Design the plate that closes the rear of a robot arm's base and carries its connectors. We need 200 a year.

The datum is the centre of the base's milled end face, which is 80 mm high and narrows from 100 mm wide near its foot to 96 at its top. Its opening is 78 x 69, with four M4 threads at ±43, ±26. Two round panel sockets go through the plate: M32 at -16.5, -13 and M24 at 21.5, -13. Each has a 1 mm flat on its +x side and a lock nut behind, 35 and 27 mm across flats. People screw cable plugs onto them by hand, so they must not turn.

Two air tubes pass at 5, 9 in a rubber grommet for a 13 mm hole. An M4 earth stud stands at 0, 23. Inside hangs a small circuit board on four M3 spacers, at ±32.5, 5 and ±32.5, 27. The room is dry.

Everything here is a hole in a flat plate, so I laser cut it from 2 mm galvanised DX51D and paint it. A 10 mm circle round the earth stud's hole is masked on the inner face, because the earth lug must clamp on bare zinc, not on paint. One cut gives all the positions, with no tooling.

The plate is 96 x 74 mm with 5 mm corners. It is as wide as the top of the base's face and overlaps the opening by 9 mm at each side and 2.5 above and below. The four 4.5 mm screw holes lie in the side overlap.

The socket holes are 32.3 and 24.3 mm, each with a flat 1 mm deep. The flat takes the turning force when a plug is tightened, so the nut need not hold it by friction. About 10.7 mm of steel stays between the two holes, and the nuts' corners clear each other by about 2 mm. The earth stud has a 4.5 mm hole, the board's spacers have 3.4 mm holes, and the grommet gets its 13 mm.

The model, in FreeCAD:

```python
"""Connector plate."""

import FreeCAD as App
import Part
from FreeCAD import Vector

CLEAR = {3: 3.4, 4: 4.5, 5: 5.5, 6: 6.6, 8: 9, 10: 10.5}
PLATE_CORNER = 5
BOX_SCREWS = (86, 52)
PLATE = (96, 74)
PLATE_T = 2
SOCKET_FLAT = 1
SOCKET_Z = -13
SOCKETS = [(32, (-16.5, SOCKET_Z)), (24, (21.5, SOCKET_Z))]  # two shell sizes, so that the cables can't be swapped
EARTH_Z = 23
AIR_AT = (5, 9)
AIR_HOLE = 13
BOARD_Z = 14
BOARD_HOLES = [(way * 32.5, y) for way in (1, -1) for y in (13, -9)]


def corners_of(across, along):
    return [(i * across / 2, k * along / 2) for i, k in ((1, 1), (-1, 1), (-1, -1), (1, -1))]


def shifted(places, by):
    return [(x + by[0], y + by[1]) for x, y in places]


STANDOFFS = shifted(BOARD_HOLES, (0, BOARD_Z))


def flatted(d, flat):
    shape = Part.makeCylinder(d / 2, PLATE_T)
    return shape.cut(Part.makeBox(d, 2 * d, PLATE_T, Vector(d / 2 - flat, -d, 0)))


def plate_holes():
    return [*[(at, CLEAR[4]) for at in (*corners_of(*BOX_SCREWS), (0, EARTH_Z))], *[(at, CLEAR[3]) for at in STANDOFFS], (AIR_AT, AIR_HOLE)]


plate = Part.makeBox(PLATE[0], PLATE[1], PLATE_T, Vector(-PLATE[0] / 2, -PLATE[1] / 2, 0))
plate = plate.makeFillet(PLATE_CORNER, [e for e in plate.Edges if e.BoundBox.ZLength > PLATE_T / 2])

cuts = [Part.makeCylinder(d / 2, PLATE_T, Vector(*at, 0)) for at, d in plate_holes()]
for d, at in SOCKETS:  # the flat keeps a socket from turning
    cuts.append(flatted(d + 0.3, SOCKET_FLAT).translated(Vector(*at, 0)))

result = plate.cut(cuts)
Part.show(result)
```
